Under the hub of a spraying drone, bolt ends stand 6 mm below the lower plate, just where customers reach in to change batteries. Cover them, and let any liquid out again.

Datum: the hub axis and the plate's underside. The plate is twelve-sided, 186 mm from axis to flats. Six posts with M3 threads reach 8 mm down, at 97.25 mm along and 14.4 mm to the left of each of six arms, 60° apart from +x.

Leads up to 8 mm thick come down at (−20, −148), (18, −148), (0, −108), (−20, 148) and (−40, −142). Four leg sockets, 32 mm round, start at (±123.6, ±65) and lean outwards by 16° along x. They are pushed up from below after your part is on. At the depot your part must come down 20 mm with the sockets in place, to give a spanner room at the bolt ends. Rain and spray mix are normal. Yearly need: 120.

This is a light cover with no load, so 1.5 mm ASA sheet, formed and routed, is enough. The floor is screwed up against the posts, 8 mm below the plate, which leaves 2 mm under the bolt ends.

The dish is round. Its floor is 164 mm in radius, and a shallow wall of 21° rises to a 184 mm rim, inside the plate's flats and 0.2 mm below it. That slope releases easily from the mould, and the bend has an 8 mm radius.

The leg openings are slots of 54 × 36 mm, centred 9 mm outboard of the socket tops, so that the leaning sockets pass and the tray can be let down along them. Leads get 14 mm holes, well clear of their insulation. Twenty-four 4 mm drains are spread over the floor, so most of the water runs out even when the drone stands on a slope.

CAD program (FreeCAD, mm):

```python
"""Tray. z points up from the underside of its floor, which lies 9.5 mm below the plate's underside."""

import math
import FreeCAD as App
import Part
from FreeCAD import Vector

CLEAR = {3: 3.4, 4: 4.5}


def sin(degrees):
    return math.sin(math.radians(degrees))


def cos(degrees):
    return math.cos(math.radians(degrees))


def tan(degrees):
    return math.tan(math.radians(degrees))


def polar(r, degrees, about=(0, 0)):
    return (about[0] + r * cos(degrees), about[1] + r * sin(degrees))


ARMS = 6
ARM_Z = 555  # arm axes above the ground
PLATE_T, PLATE_GAP = 2, 40
LOWER_Z = ARM_Z - PLATE_GAP / 2 - PLATE_T  # the plate's underside above the ground
SHEET_T = 1.5
SADDLE_BOLT = 19
PILLAR = (97.25, 14.4)  # a post that carries the tray: along its arm, and to the left of it
GROMMETS = [(-20, -148), (18, -148), (0, -108), (-20, 148), (-40, -142)]  # battery plus, meter and camera, pump, radar, battery minus
TRAY_LEAD_HOLE = 14
TRAY_FLOOR_R = 164
TRAY_RIM_R = 184
TRAY_H = 7.7
TRAY_BEND = 8
TRAY_DRAIN_D, TRAY_DRAIN_R = 4, (112, 140)
TRAY_LEG_HOLE = (54, 36, 9)  # length, width, and how far outboard of the socket's top
LEG_SPLAY = 16
LEG_Y = 65
SKID_X = 271
FOAM_D = 38
LEG_TOP = (LOWER_Z - FOAM_D / 2) / cos(LEG_SPLAY)
LEG_TOP_X = SKID_X - LEG_TOP * sin(LEG_SPLAY)


def on_arms(*points):
    """The same points on all six arms, seen from above."""
    return [polar(math.hypot(x, y), 60 * k + math.degrees(math.atan2(y, x))) for k in range(ARMS) for x, y in points]


PILLARS = on_arms(PILLAR)
TRAY_DRAINS = on_arms(*[(r, s * SADDLE_BOLT) for r in TRAY_DRAIN_R for s in (-1, 1)])
LEG_TOPS = [(s * LEG_TOP_X, y) for s in (1, -1) for y in (-s * LEG_Y, s * LEG_Y)]
TRAY_LEG_HOLES = [(x + math.copysign(TRAY_LEG_HOLE[2], x), y) for x, y in LEG_TOPS]


def tray_body():
    slope = math.degrees(math.atan2(TRAY_H, TRAY_RIM_R - TRAY_FLOOR_R))
    bend_x = TRAY_FLOOR_R - TRAY_BEND * tan(slope / 2)

    def bend(inset, angle):
        r = TRAY_BEND - inset
        return Vector(bend_x + r * sin(angle), 0, TRAY_BEND - r * cos(angle))

    under = [bend(0, a) for a in (0, slope / 2, slope)]
    upper = [bend(SHEET_T, a) for a in (slope, slope / 2, 0)]
    rim_low = Vector(TRAY_RIM_R, 0, TRAY_H)
    rim_high = Vector(TRAY_RIM_R, 0, TRAY_H + SHEET_T / cos(slope))
    centre_low, centre_high = Vector(0, 0, 0), Vector(0, 0, SHEET_T)
    section = Part.Wire([
        Part.LineSegment(centre_low, under[0]).toShape(),
        Part.Arc(*under).toShape(),
        Part.LineSegment(under[2], rim_low).toShape(),
        Part.LineSegment(rim_low, rim_high).toShape(),
        Part.LineSegment(rim_high, upper[0]).toShape(),
        Part.Arc(*upper).toShape(),
        Part.LineSegment(upper[2], centre_high).toShape(),
        Part.LineSegment(centre_high, centre_low).toShape(),
    ])
    body = Part.Face(section).revolve(Vector(0, 0, 0), Vector(0, 0, 1), 360)
    # the seam runs through a leg hole, so that it does not split the bend
    x, y = TRAY_LEG_HOLES[0]
    return body.rotated(Vector(0, 0, 0), Vector(0, 0, 1), math.degrees(math.atan2(y, x)))


def slot(length, width, height, x, y):
    """An upright slot along x, centred on (x, y)."""
    r = width / 2
    a = length / 2 - r
    outline = Part.Wire([
        Part.LineSegment(Vector(x - a, y - r, 0), Vector(x + a, y - r, 0)).toShape(),
        Part.Arc(Vector(x + a, y - r, 0), Vector(x + a + r, y, 0), Vector(x + a, y + r, 0)).toShape(),
        Part.LineSegment(Vector(x + a, y + r, 0), Vector(x - a, y + r, 0)).toShape(),
        Part.Arc(Vector(x - a, y + r, 0), Vector(x - a - r, y, 0), Vector(x - a, y - r, 0)).toShape(),
    ])
    return Part.Face(outline).extrude(Vector(0, 0, height))


holes = [slot(*TRAY_LEG_HOLE[:2], TRAY_H, x, y) for x, y in TRAY_LEG_HOLES]
for d, places in ((CLEAR[3], PILLARS), (TRAY_LEAD_HOLE, GROMMETS), (TRAY_DRAIN_D, TRAY_DRAINS)):
    holes += [Part.makeCylinder(d / 2, TRAY_H, Vector(x, y, 0)) for x, y in places]

result = tray_body().cut(holes)
Part.show(result)
```
